- What it does: carries a toy figure on one foot and pushes it along, 4,000 pieces a year.
- Pivot (datum): an M3 crank pin on a circle of 11 mm radius.
- Guide: a fixed M3 screw, 47.5 mm above the centre of that circle. The leg slides and swings on it.
- Both screws carry 9 mm washers, which leave a gap of 4.5 mm for the leg.
- Ground contact should be 34 to 38 mm below the pivot. Pupils must be able to shorten this by about 5 mm without new pieces.
- The foot carries 0.8 N. With the motor stalled, the pin pushes with 3.6 N, which can bend the leg by 81 N mm at the pivot.
- It runs dry, on tables and smooth floors.

Pin and guide are between 47.5 − 11 = 36.5 and 47.5 + 11 = 58.5 mm apart. A slot from 23 to 62 mm above the pivot covers that, with 2 mm to spare at the top, so its ends never act as stops. It is 3.6 mm wide for a 3 mm screw.

Laser-cut plywood of 4 mm leaves 0.5 mm of end play between the washers, and the holes themselves are the bearings. At 16 mm wide the leg is lightly stressed: 81 N mm on 169 mm³ at the pivot hole is 0.5 MPa.

The second hole, 5 mm below the first, gives the shorter leg. The guide still stays inside the slot there, with 7 mm spare at each end. Only 1.6 mm of wood separates the two holes, which is the leg's weak spot.

The shoe is about 45 mm long with a rounded sole, 35.8 mm below the pivot at its deepest, so it rolls as the leg swings.

The part in CadQuery (millimetres):

```python
"""Leg."""

import cadquery as cq

T = 4
CUT_HOLE = 3.4
LEG_W, LEG_TOP = 16, 66.5
SPARE_HOLE = 5  # below the pivot
SLOT_W, SLOT_FROM, SLOT_TO = 3.6, 23, 62
SHOE = [(LEG_W / 2, -19.5, 0), (11.8, -21.7, 5), (10.6, -27.4, 0.8), (13.4, -29.5, 2), (11.6, -33.8, 4), (-1, -34.2, 30), (-8, -34.2, 10),
        (-13, -35.8, 20), (-26, -35.8, 15), (-32, -32.5, 2), (-31.5, -29.4, 1.5), (-19.4, -26.6, 2), (-17.8, -24.4, 1.5), (-16, -24.3, 1),
        (-14.4, -22.4, 1.5), (-12.6, -22.4, 1), (-11, -20.6, 1.5), (-LEG_W / 2, -20.6, 0)]  # corners with their radii, heel to instep


def rounded(corners):
    """A polygon whose corners (x, y, radius) are rounded."""
    outline = cq.Wire.makePolygon([cq.Vector(x, y, 0) for x, y, _ in corners], close=True)
    for x, y, r in corners:
        if r:
            corner = min(outline.Vertices(), key=lambda v: (v.Center() - cq.Vector(x, y, 0)).Length)
            outline = outline.fillet2D(r, [corner])
    return outline


def leg_outline():
    half = LEG_W / 2
    return rounded([(-half, LEG_TOP, half - 0.5), (half, LEG_TOP, half - 0.5), *SHOE])


slot = (
    cq.Workplane("XY")
    .center(0, (SLOT_FROM + SLOT_TO) / 2)
    .rect(SLOT_W, SLOT_TO - SLOT_FROM)
    .extrude(T)
    .edges("|Z")
    .fillet(1.2)
)

holes = (
    cq.Workplane("XY")
    .pushPoints([(0, 0), (0, -SPARE_HOLE)])  # the pivot, and a second one for a shorter leg
    .circle(CUT_HOLE / 2)
    .extrude(T)
)

leg = cq.Workplane("XY").add(leg_outline()).toPending().extrude(T).cut(slot).cut(holes)

result = leg
```
